Two of these brace the corner under a small servo tray, one at each end, where the tray meets its upright base plate; both plates are 3 mm thick, and glue holds everything. Taking the corner of the tray's underside and the base's face as datum, the tray has a slot from 7.9 to 11.1 mm out and the base one from 9.4 to 15.6 mm down, each open to the plate's end and 3 mm wide. The brace must set the tray square and hold it when a parcel presses its front edge, 24.6 mm out, with 20 N; servo lugs lie flat on the tray's top, the base ends 22 mm down, and a year's need is 40,000.

A triangle with a true right angle does both jobs: its two straight edges lie against tray and base and set them square while the glue dries. Cut by laser from 3 mm plywood, it fills the slots' width.

The 3 mm tab goes up through the tray and ends flush, so the lugs above still lie flat. The 6 mm heel goes 3 mm into the base. Both have 0.25 mm of play along their slots.

The squeeze makes 20 × 24.6 = 492 N mm. The heel's middle is 12.5 mm below the corner, so the pair carries 39 N there, 20 N each, or about all of it on one if a corner is pressed, which is little for a heel of 6 × 3 mm. The long edge slopes from the tab down to a foot 1.2 mm in front of the base, as wood outside that line would carry nothing.

CAD program (OpenSCAD, mm):

```openscad
// Gusset. The origin is the corner between base and tray; x runs out under the tray.

$fn = 96;

PLY = 3;
GUSSET_REACH = 11;
GUSSET_TAB = 3;
GUSSET_DROP = 15.5;
GUSSET_HEEL = 6;
GUSSET_FOOT = 4.2;

tab = GUSSET_REACH - GUSSET_TAB;
heel = GUSSET_HEEL - GUSSET_DROP;

module gusset() {
    linear_extrude(height = PLY)
        polygon([
            [0, 0],
            [0, heel],
            [-PLY, heel],
            [-PLY, -GUSSET_DROP],
            [GUSSET_FOOT - PLY, -GUSSET_DROP],
            [GUSSET_REACH, 0],
            [GUSSET_REACH, PLY],
            [tab, PLY],
            [tab, 0]
        ]);
}

gusset();
```
